This cover holds a 210 g coated casting under the body of a pool cleaner, in sun and chlorinated water, and must come on without tools or loose pieces. From the body's axis and the casting's middle: the body is a cone of 31.3 mm radius there, narrowing by 8 mm in diameter over 209 mm; the casting has a flat base 32.5 mm out, 52 mm long and 39 mm wide, and a domed top at 57.8 mm. Two springy hooks on the body, 10 mm wide and 1.6 mm thick, stand with their outer faces 29.3 mm to each side of the middle, with outward barbs of 0.9 mm that catch 42.2 mm out, and their noses reach 45.2 mm. Knocks along the body go into the body itself, so the cover only keeps the casting down and quiet. Yearly need: 20,000.

ASA stands up to sun and is stiff enough to hold a clip, and one simple two-plate mould makes the piece. The cover is a drafted half-oval dome, 74 mm long, 46 mm wide and 2 mm thick, with its top 61 mm from the axis. Its rim is cut to the body's cone, so it sits without rocking.

Each end has a window whose sill lies at 42.0 mm. The barb catches there with 0.2 mm to spare, so it always clicks in. The same windows let water in and out, so nothing needs a seal.

Thin crush ribs line the inside. They bite 0.04 mm into the bare casting's outline and about 0.1 mm more into its coat. That takes up the casting's tolerance and stops it rattling.

CAD program (CadQuery, mm):

```python
"""Weight cover."""

import math
import cadquery as cq

DRAFT = 1
RIB_T = 1.4
BODY_D = 66
BODY_TOP_D = 58
SHOULDER_S = 209
POD_S, POD_Y = 90, 19
POD_HALF_L, POD_DEPTH, POD_W, POD_WALL, POD_ROUND = 38, 42, 46, 2, 9
WEIGHT_L, WEIGHT_Y, WEIGHT_INSET = 52, 32.5, 3.2  # 210 g, which weigh 1.8 N in water
CRUSH = 0.04  # the cover's ribs bite so far into the bare casting, and 0.1 more into its coat
CLIP_AT = 29.3
CLIP_Y = 42
CLIP_W = 10
CLIP_T = 1.6


def slope(degrees):
    return math.tan(math.radians(degrees))


def body_r(s):
    """The body's outer radius at a station."""
    return (BODY_D + (BODY_TOP_D - BODY_D) * s / SHOULDER_S) / 2


def wedge(plane, v0, half0, v1, half1, at=0.0):
    """A long drafted slab: on the plane it is 2 x half0 wide at height v0 and 2 x half1 at v1, centred on at."""
    points = [(at + half0, v0), (at + half1, v1), (at - half1, v1), (at - half0, v0)]
    return cq.Workplane(plane).workplane(offset=-250).polyline(points).close().extrude(500)


def pod(inset):
    """The weight cover's dome, with z along the body's axis from the casting's middle, and y out through the dome's top."""
    half = POD_W / 2 - inset
    return (
        cq.Workplane("YZ", origin=(-half - 1, POD_Y, 0))
        .ellipse(POD_DEPTH - inset, POD_HALF_L - inset)
        .extrude(2 * (half + 1))
        .intersect(wedge("XY", POD_Y, half, POD_Y + POD_DEPTH + 1, half - (POD_DEPTH + 1) * slope(DRAFT)))
        .edges()
        .filter(lambda e: e.geomType() != "LINE")
        .fillet(POD_ROUND - inset)
    )


def pod_seat():
    """The part of the body that the cover's rim lies on."""
    return cq.Workplane(obj=cq.Solid.makeCone(body_r(POD_S - 70), body_r(POD_S + 70), 140, cq.Vector(0, 0, -70)))


def weight_blank(inset):
    """The counterweight's outside: the cover's dome moved in by inset, with a flat base and drafted ends."""
    top, half = POD_Y + POD_DEPTH, WEIGHT_L / 2 + WEIGHT_INSET - inset
    return pod(inset).intersect(wedge("ZY", WEIGHT_Y, half, top, half - (top - WEIGHT_Y) * slope(2)))


def cover_window(side):
    """An opening in one end of the weight cover: a hook catches on its sill, and water runs in and out."""
    back, half, top = CLIP_AT - CLIP_T - 0.4, CLIP_W / 2 + 0.2, POD_Y + POD_DEPTH
    return (
        cq.Workplane("YZ", origin=(-CLIP_W, 0, 0))
        .polyline([(CLIP_Y, side * back), (top, side * (back - 1)), (top, side * POD_HALF_L), (CLIP_Y, side * POD_HALF_L)])
        .close()
        .extrude(2 * CLIP_W)
        .intersect(wedge("XY", CLIP_Y, half, top, half + 1))
    )


tip, root = WEIGHT_Y + 2, POD_Y + POD_DEPTH
room = pod(POD_WALL)
# Crush ribs grip the counterweight on all sides
for plane, at in (("XY", POD_W / 4), ("ZY", WEIGHT_L / 4)):
    for side in (-1, 1):
        room = room.cut(wedge(plane, tip, RIB_T / 2 - 0.2, root, RIB_T / 2 + 0.05, side * at))
room = room.union(weight_blank(WEIGHT_INSET + CRUSH))

cover = pod(0).cut(room).cut(pod_seat())
for side in (-1, 1):
    cover = cover.cut(cover_window(side))

result = cover
```
